A painted steel cabin stands on four corner posts and is lifted by them. Each post is square steel tube, 100 x 100 mm with a 3 mm wall and outer corners of radius 6, and needs closing at both ends.

- Close the tube flush with its sides, as wall sheets lie against them.
- Lower ends stand on the floor, under 3.6 kN each.
- Each upper end carries a lifting eye of 14 mm steel bar. Its two legs stand 28 mm either side of the post's centre and 34 mm from it toward one wall. The pull is 3.6 kN, straight up.
- The frame is welded before painting; hot air must be able to leave the post.
- One piece for both ends. 320 a year.

The lifting eye sets the thickness. Its legs stand 47 - 34 = 13 mm inside the post's wall, so the pull bends the cap: 3,600 x 13 = 47 N m. Over the full 100 mm width, a 5 mm plate has a section of 100 x 5² / 6 = 417 mm³, which gives 112 MPa of the 235 that S235 bears. At 3 mm it would be 312 MPa, and the cap would yield.

I cut it by laser from plate and weld it on round its edge. The outline is the post's own, 100 mm square with corners of radius 6, so nothing stands out under the wall sheets.

A 7 mm hole in the middle lets hot air out while the last seam closes; otherwise it would blow through the molten weld. The hole is on the centre and clear of the eye's legs, so the same piece fits top and bottom.

The model, in CadQuery:

```python
"""Post cap."""

import cadquery as cq

WALL = 3  # rectangular tube; its corners are two walls round
POST, CAP, VENT = 100, 5, 7

cap = (
    cq.Workplane("XY")
    .box(POST, POST, CAP, centered=(True, True, False))
    .edges("|Z")
    .fillet(2 * WALL)
    .faces(">Z")
    .workplane()
    .hole(VENT)
)

result = cap
```
